Behind each upright UV-C lamp we need a mirror that throws the light outward past the lamp, not back into it. Datum: the lamp's axis and the deck's top.

The lamp glows over a 25 mm tube inside a 50 mm sleeve. The sleeve's end rings, 54.4 mm across, are lowered past the mirror. Below and above stand round sockets with 66 mm bores. Their back walls end at 85 and 1,092 mm, and they take 3.2 mm rivets at 75 and 1,102 mm. Two tie strips cross behind, 32.4 mm from the axis, at 421 and 756 mm, each with two 3.2 mm rivets 14 mm apart.

The next lamp is 81 mm away. A cleaner's hand pushes on any edge with 10 N and must not be cut. Yearly need: 960.

A round trough about the lamp would return its light to the lamp, so the section is folded flat: a 28 mm back and two 36 mm wings, each bent forward by 56°. The flats cure this only in part: light from the axis that meets one within about 12° of square still returns to the 25 mm tube. That is some 72° of the 172° that the mirror catches, so at least 40% of this light goes back into the lamp, and the need is not fully met. The tower's dose must be reckoned without that share. The wings pass 29.1 mm from the axis, 2 mm clear of the descending rings.

It is laser-cut from 0.6 mm 5052-H32, folded and polished. Each wing ends in an open hem turned to the back, which stiffens the edge and turns its cut away from the front. The ends, tongues and tabs have no hem, and edges left bare from the laser could cut a hand there. So the flat blank is brushed on both faces before folding, which deburrs every cut edge, holes included, and rounds it to about 0.2 mm. The program leaves this rounding out and draws the edges square. Over the hems it is about 72 mm wide.

The body is 1,005 mm long, leaving 1 mm at each socket. A 12 mm tongue at each end reaches into the bore for the rivet: a round hole below, a 6 mm slot above to take up length errors. Tabs 26 mm wide on the wings also stand in the bores and resist twisting. The holes for the tie strips are 3.8 mm, so the rivets find them. Movement under 10 N is to be tested.

CAD program (build123d, mm):

```python
"""Reflector, about the lamp's axis; the light leaves toward +x. z = 0 is the body's lower end, 86 mm above the deck's top.

DECK_Z, CARRIER_Z and RIVET_LEVELS count from the floor. The cup is the lower socket; the collar is the upper one, and hangs from CARRIER_Z.
Every cut edge is deburred and rounded to about 0.2 mm on both faces before folding; the rounding is left out here.
"""

import math
from build123d import *

DECK_Z = 64
DECK_T = 10
DECK_TOP = DECK_Z + DECK_T
CARRIER_Z = 1210
CUP_BORE = 66
CUP_RIM, COLLAR_RIM = 65, 24  # how far the front walls of cup and collar reach; their back walls reach WINDOW_H further
WINDOW_H = 20
RIVET_HOLE, RIVET_SLOT = 3.3, 6
RIVET_LEVELS = (DECK_TOP + CUP_RIM + WINDOW_H / 2, CARRIER_Z - COLLAR_RIM - WINDOW_H / 2)
REFLECTOR_T, REFLECTOR_BEND_R, REFLECTOR_BACK, REFLECTOR_WING, REFLECTOR_ANGLE = 0.6, 1, 28, 36, 56  # flat wings throw part of the light past the lamp
HEM_ANGLE, HEM_R, HEM_LEG = 150, 0.6, 6  # an open hem, turned to the back, stiffens each wing's edge and makes it safe to wipe
REFLECTOR_TONGUE, REFLECTOR_TAB, REFLECTOR_FLOAT = (12, 18), (26, 9), 1  # width and length of what reaches into cup and collar
REFLECTOR_TAB_AT = 19.5  # along the wing: both edges of the tab lie close to the bore, and take the reflector's twist
REFLECTOR_X = -math.sqrt(CUP_BORE**2 - REFLECTOR_TONGUE[0] ** 2) / 2  # the tongue's edges lie on the bore
REFLECTOR_Z = DECK_TOP + CUP_RIM + WINDOW_H + REFLECTOR_FLOAT
REFLECTOR_L = CARRIER_Z - COLLAR_RIM - WINDOW_H - REFLECTOR_FLOAT - REFLECTOR_Z
BRACE_LEVELS, BRACE_RIVETS, BRACE_PLAY_HOLE = [REFLECTOR_L * k / 3 for k in (1, 2)], (-7, 7), 3.8  # up the reflector, and across its back
DOWN = (Align.CENTER, Align.CENTER, Align.MAX)


def polar(r, angle, z=0):
    return (r * math.cos(math.radians(angle)), r * math.sin(math.radians(angle)), z)


def into(point, way):
    """The place of a hole that enters at point and runs along way."""
    return Location(Plane(point, z_dir=-Vector(way)))


def blind_hole(places, d, depth):
    with Locations(*places):
        Cylinder(d / 2, depth, align=DOWN, mode=Mode.SUBTRACT)


def cut_circles(points, d):
    with Locations(*[p[:2] for p in points]):
        Circle(d / 2, mode=Mode.SUBTRACT)


def corners_at(sketch, points):
    return [sketch.vertices().sort_by_distance((*p, 0))[0] for p in points]


def reflector_ends():
    """The middle of the back, flat: y across, z along. Its tongues take the rivets, the upper one in a slot."""
    wide, long = REFLECTOR_TONGUE
    with BuildSketch() as ends:
        with Locations((0, REFLECTOR_L / 2)):
            RectangleRounded(wide, REFLECTOR_L + 2 * long, 2)
        cut_circles([(0, RIVET_LEVELS[0] - REFLECTOR_Z)], RIVET_HOLE)
        with Locations((0, RIVET_LEVELS[1] - REFLECTOR_Z)):
            SlotOverall(RIVET_SLOT, RIVET_HOLE, rotation=90, mode=Mode.SUBTRACT)
    return ends.sketch


def reflector_tabs():
    """The middle of a wing, flat. Its tabs stand in the bores, and lead the sleeve's ring into them."""
    wide, long = REFLECTOR_TAB
    with BuildSketch() as tabs:
        with Locations((0, REFLECTOR_L / 2)):
            RectangleRounded(wide, REFLECTOR_L + 2 * long, 2)
    return tabs.sketch


def reflector_hem():
    """Section of a hem: the wing ends on x = 0, between y = -t and 0."""
    t, r = REFLECTOR_T, HEM_R
    with BuildSketch() as hem:
        with BuildLine():
            inner, outer = (CenterArc((0, r), radius, -90, HEM_ANGLE) for radius in (r, r + t))
            leg = inner % 1 * HEM_LEG
            Polyline(inner @ 1, inner @ 1 + leg, outer @ 1 + leg, outer @ 1)
            Line(inner @ 0, outer @ 0)
        make_face()
    return hem.sketch


BRACE_HOLES = [(y, z) for z in BRACE_LEVELS for y in BRACE_RIVETS]

t, r = REFLECTOR_T, REFLECTOR_BEND_R
wing, inward = Vector(polar(1, 90 - REFLECTOR_ANGLE)), Vector(polar(1, -REFLECTOR_ANGLE))
corner = Vector(REFLECTOR_X, REFLECTOR_BACK / 2)
tip, crease = corner + wing * REFLECTOR_WING, corner + Vector(t, -t * math.tan(math.radians(REFLECTOR_ANGLE / 2)))
half = [(p.X, p.Y) for p in (corner, tip, tip + inward * t, crease)]
with BuildPart() as reflector:
    with BuildSketch() as section:
        Polygon(*half, *[(x, -y) for x, y in half[::-1]], align=None)
        for (x, y), radius in ((half[0], r + t), (half[3], r)):
            fillet(corners_at(section, [(x, y), (x, -y)]), radius)
        with Locations(Location(tip, 90 - REFLECTOR_ANGLE)):
            hem = add(reflector_hem())
        mirror(hem, about=Plane.XZ)
    extrude(amount=REFLECTOR_L)
    extrude(Plane.YZ.offset(REFLECTOR_X) * reflector_ends(), amount=t)
    for s in (-1, 1):
        middle, normal, along = (Vector(v.X, s * v.Y) for v in (corner + wing * REFLECTOR_TAB_AT, inward, wing * s))
        extrude(Plane(middle, x_dir=along, z_dir=normal) * reflector_tabs(), amount=t)
    blind_hole([into((REFLECTOR_X, y, z), (1, 0, 0)) for y, z in BRACE_HOLES], BRACE_PLAY_HOLE, t)

result = reflector.part
```
